Behind the upright steel bulkhead of a laboratory instrument, a brace must stop the wall from leaning back when somebody pushes the screen mounted on it. Sizes are from the corner where the bulkhead's rear face meets the floor's top, with left and right as seen from the front.

- Bulkhead: one M3 thread, 94 mm up
- Floor: one M3 thread, 43 mm behind the bulkhead, in line with the first
- Bulkhead's foot: a 2 mm flange on the floor, to 14.5 mm behind the bulkhead; a screw's head on it, 9 mm behind the bulkhead and 5 mm to the left of the threads' line, stands 4.4 mm above the floor
- Load: a 25 N push on the screen becomes about 130 N of compression along the line between the two threads
- Room sideways: 15 mm to the left of the threads' line and 14 mm to the right; but a bearing, from 6 mm to the right, reaches 25 mm behind the bulkhead up to 49 mm high
- Room behind: a circuit board starts at 66 mm; cables cross from 30 mm behind the bulkhead, 79 mm and more above the floor
- Indoor use, 3,000 a year

A sloping plate between the two threads carries the push almost straight to the floor. It is laser-cut from 2 mm mild steel, and both ends fold to the same side, so a screwdriver reaches both screws from there. The rear edge slopes too, which keeps it in front of the cables.

The screws sit 9 mm beside the middle of the plate, and that offset governs the strength: 130 N x 9 mm = 1.2 N m. The narrowest section, just under the upper flange, is about 17 x 2 mm, and the offset bends it to 105 MPa. Its middle also lies 11 mm behind the line between the threads, which adds 16 MPa of bending in the plate's own plane. With 4 MPa of compression it sees some 125 MPa, even if the screwed flanges give no help. Mild steel yields from 140 MPa, so the stay holds, with about a tenth to spare. The end flanges are 26 and 30 mm long, so that they bear on the sheets well beyond their single screws. Powder coat finishes it.

The part in CadQuery (millimetres):

```python
"""Bulkhead stay. Leads a hand's push on the display down to the floor.

X runs to the right as seen from the front, Y to the rear, Z up. The corner of bulkhead and floor
from which the brief measures lies at Y = 166, Z = 16, and both threads at X = 130.
"""

import math

import cadquery as cq

PLATE = 2
CLEAR = 3.4
FLOOR_Z = 14
FLOOR_TOP = FLOOR_Z + PLATE
BULKHEAD_Y = 164
BULKHEAD_BACK = BULKHEAD_Y + PLATE
STAY_X, STAY_HEAD, STAY_FOOT = 120, (130, 110), (130, 209)


def about(middle, size):
    return middle - size / 2, middle + size / 2


def bend(section, t, width):
    """A right-angle bend in sheet of thickness t, with its flange: the outer corner is the section's origin."""
    outer, inner = 2 * t * (1 - math.sqrt(0.5)), t * (2 - math.sqrt(0.5))
    return (
        section.moveTo(0, 2 * t)
        .threePointArc((outer, outer), (2 * t, 0))
        .lineTo(width, 0)
        .lineTo(width, t)
        .lineTo(2 * t, t)
        .threePointArc((inner, inner), (t, 2 * t))
        .close()
    )


t, head, foot, flange = PLATE, about(STAY_HEAD[1], 26), about(STAY_FOOT[1], 30), 16
front, low = BULKHEAD_BACK + 2 * t, FLOOR_TOP + 2 * t

web = (
    cq.Workplane("YZ", origin=(STAY_X, 0, 0))
    .polyline([(front, head[1]), (front, head[0]), (front + 5, head[0]), (foot[0], low + 5), (foot[0], low), (foot[1], low), (foot[1], low + 5), (front + 12, head[1])])
    .close()
    .extrude(t)
)
head_flange = bend(cq.Workplane("XY", origin=(STAY_X, BULKHEAD_BACK, head[0])), t, flange).extrude(head[1] - head[0])
foot_flange = bend(cq.Workplane("XZ", origin=(STAY_X, foot[0], FLOOR_TOP)), t, flange).extrude(foot[0] - foot[1])

head_hole = cq.Workplane("XZ", origin=(0, BULKHEAD_BACK, 0)).center(*STAY_HEAD).circle(CLEAR / 2).extrude(-t)
foot_hole = cq.Workplane("XY", origin=(0, 0, FLOOR_TOP)).center(*STAY_FOOT).circle(CLEAR / 2).extrude(t)

result = web.union(head_flange).union(foot_flange).cut(head_hole).cut(foot_hole)
```
